This housing joins a robot's forearm to the reducer that rolls its wrist. Three concentric drive shafts run through it.

Positions run forward from the forearm's face; "left" and "up" are from the axis.

- Forearm: 240 mm H7 pilot, 13 deep; twenty M10 on 284 mm, face 308 mm across.
- Reducer: flange face at 264, 272 across; pilot 220, reaching 51 back; twenty M10 on 248.
- The reducer's input hub, 80 in diameter, ends at 166. A 100 × 10 shaft seal on it must keep the reducer's oil out of the forearm.
- Fill and drain plugs M18 × 1.5, above and below.
- A gauge bracket sits on a face 148 to the left, centred at 232: two M6 at 237, ±8 up; two 4 mm pins at 225, ±9.
- Load: 360 kg at 935 and 200 kg at about 600; 5.5 kN m of roll torque at peak.
- 500 a year.

Bending at the rear is 360 × 9.81 × 0.935 + 200 × 9.81 × 0.6 = 4.5 kN m. A round tube suits that and the roll torque, and it leaves the middle free for the shafts.

I sand cast it in ductile iron with one core. Ahead of the rear flange the tube is about 262 mm outside and 238 inside, which gives 8 MPa. The wall of about 12 mm is there for stiffness and sound casting.

A cast wall, 16 mm thick, crosses the inside from 168 to 184 mm. It holds the seal in a bored seat and closes the oil room behind the reducer.

The rear flange is 22 mm thick. Its fillet is only 2.5 mm, because the M10 heads come within 4 mm of the tube. The spigot is 8 mm long, so it can't bottom in the 13 mm pilot. Plug bosses and the gauge pad are cast on; the pad is machined, since it places the gauge.

CAD program (CadQuery, mm):

```python
"""Wrist housing. z runs forward from the forearm's face, x to the left and y up."""

import math
import cadquery as cq

ARM_LENGTH = 1025
PILOT_PLAY = 0.06
LEAD = 1
PITCH = {6: 1, 10: 1.5}
CLEARANCE = {10: 11}
ROLL_FLANGE, ROLL_PILOT, ROLL_Z1 = 272, 220, 42
ROLL_CASE_CIRCLE, ROLL_CASE_COUNT = 248, 20
ARM_FRONT = 380
ARM_FLANGE_R = 154
A4_FACE = -339
RIGHT_FACE = 135
HOUSING_FLANGE, HOUSING_CIRCLE, HOUSING_PILOT = 22, 284, 240
A4_SEAL_OUTSIDE, A4_SEAL_WIDTH = 100, 10
GAUGE_GAP = 20
GAUGE_REACH = 74
GAUGE_PLATE = 8
GAUGE_PAD = (28, 32)


def outline(points):
    """A sketch through (u, v) corners; a third number rounds that corner, or chamfers it if negative."""
    corners = [p[:2] for p in points]
    sketch = cq.Sketch().polygon(corners + corners[:1])
    for p in points:
        if len(p) > 2:
            sketch = sketch.reset().vertices(cq.selectors.NearestToPointSelector((p[0], p[1], 0)))
            sketch = sketch.fillet(p[2]) if p[2] > 0 else sketch.chamfer(-p[2])
    return sketch.reset()


def turned(profile):
    """Revolves (radius, z) corners about z."""
    return cq.Workplane("XZ").placeSketch(outline(profile)).revolve(360, (0, 0, 0), (0, 1, 0))


def recess(z, d, depth):
    return turned([(0, z + 1), (d / 2 + LEAD, z + 1), (d / 2 + LEAD, z), (d / 2, z - LEAD), (d / 2, z - depth), (0, z - depth)])


def tapped(places, m, depth):
    r, end = (m - PITCH[m]) / 2, -depth - 3 * PITCH[m]
    tool = turned([(0, 0), (m / 2, 0), (m / 2, -depth), (r, -depth), (r, end), (0, end - 0.6 * r)]).val()
    return places.eachpoint(lambda loc: tool.moved(loc), True)


def reamed(places, d, depth):
    tool = turned([(0, 0), (d / 2, 0), (d / 2, -depth), (0, -depth - 0.3 * d)]).val()
    return places.eachpoint(lambda loc: tool.moved(loc), True)


HOUSING_LENGTH = ARM_LENGTH + A4_FACE - ROLL_Z1 - ARM_FRONT
BOSS_Z, BOSS_FACE = 198, 138  # fill and drain plug
# Where the bracket stands that holds a feeler over A4's notch
A4_PAD = cq.Plane(
    origin=(RIGHT_FACE + 1 + GAUGE_GAP - GAUGE_PLATE, 0, ARM_LENGTH + A4_FACE - ARM_FRONT - GAUGE_REACH),
    xDir=(0, 0, 1),
    normal=(1, 0, 0),
)
GAUGE_BOLTS, GAUGE_PINS = [(5, -8), (5, 8)], [(-7, -9), (-7, 9)]
HOUSING_SPIGOT, OIL_WALL = HOUSING_PILOT - 2 * PILOT_PLAY, (168, 184)  # the wall keeps A4's oil out of the arm

spigot = HOUSING_SPIGOT / 2
skin = turned([
    (0, -8),
    (spigot - LEAD, -8),
    (spigot, -8 + LEAD),
    (spigot, 0),
    (ARM_FLANGE_R, 0),
    (ARM_FLANGE_R, HOUSING_FLANGE),
    (130, HOUSING_FLANGE, 2.5),
    (135, 130, 300),
    (ROLL_FLANGE / 2, HOUSING_LENGTH),
    (0, HOUSING_LENGTH),
])
boss = (
    cq.Workplane("XY", origin=(0, 0, BOSS_Z))
    .polyline([(0, BOSS_FACE - 12), (17, BOSS_FACE - 12), (14, BOSS_FACE), (0, BOSS_FACE)])
    .close()
    .revolve(360, (0, 0, 0), (0, 1, 0))
)
gauge_pad = cq.Workplane(A4_PAD).rect(*GAUGE_PAD).extrude(-18).edges("|X").fillet(4)
skin = skin.union(boss).union(boss.mirror("XZ")).union(gauge_pad)

room = turned([
    (0, -20),
    (106, -20),
    (106, 20),
    (119, 45),
    (121, OIL_WALL[0], -5),
    (44, OIL_WALL[0]),
    (44, OIL_WALL[1]),
    (122, OIL_WALL[1], -3),
    (122, HOUSING_LENGTH - 54),
    (ROLL_PILOT / 2 + 3, HOUSING_LENGTH - 42),
    (ROLL_PILOT / 2 + 3, HOUSING_LENGTH - 30),
    (0, HOUSING_LENGTH - 30),
])

housing = (
    skin.cut(room)
    .cut(recess(HOUSING_LENGTH, ROLL_PILOT, 31))
    .cut(recess(OIL_WALL[1], A4_SEAL_OUTSIDE, A4_SEAL_WIDTH))
)

# Bolt circles, astride the x axis
flange_holes = (
    cq.Workplane("XY")
    .polarArray(HOUSING_CIRCLE / 2, 9, 360, 20)
    .circle(CLEARANCE[10] / 2)
    .extrude(HOUSING_FLANGE)
)
case_places = cq.Workplane("XY", origin=(0, 0, HOUSING_LENGTH)).polarArray(
    ROLL_CASE_CIRCLE / 2, 180 / ROLL_CASE_COUNT, 360, ROLL_CASE_COUNT
)
plug_holes = cq.Workplane("XZ", origin=(0, 0, BOSS_Z)).circle(18 / 2).extrude(BOSS_FACE + 1, both=True)

housing = (
    housing.cut(flange_holes)
    .cut(tapped(case_places, 10, 20))
    .cut(plug_holes)
    .cut(tapped(cq.Workplane(A4_PAD).pushPoints(GAUGE_BOLTS), 6, 10))
    .cut(reamed(cq.Workplane(A4_PAD).pushPoints(GAUGE_PINS), 4, 9))
)

result = housing
```
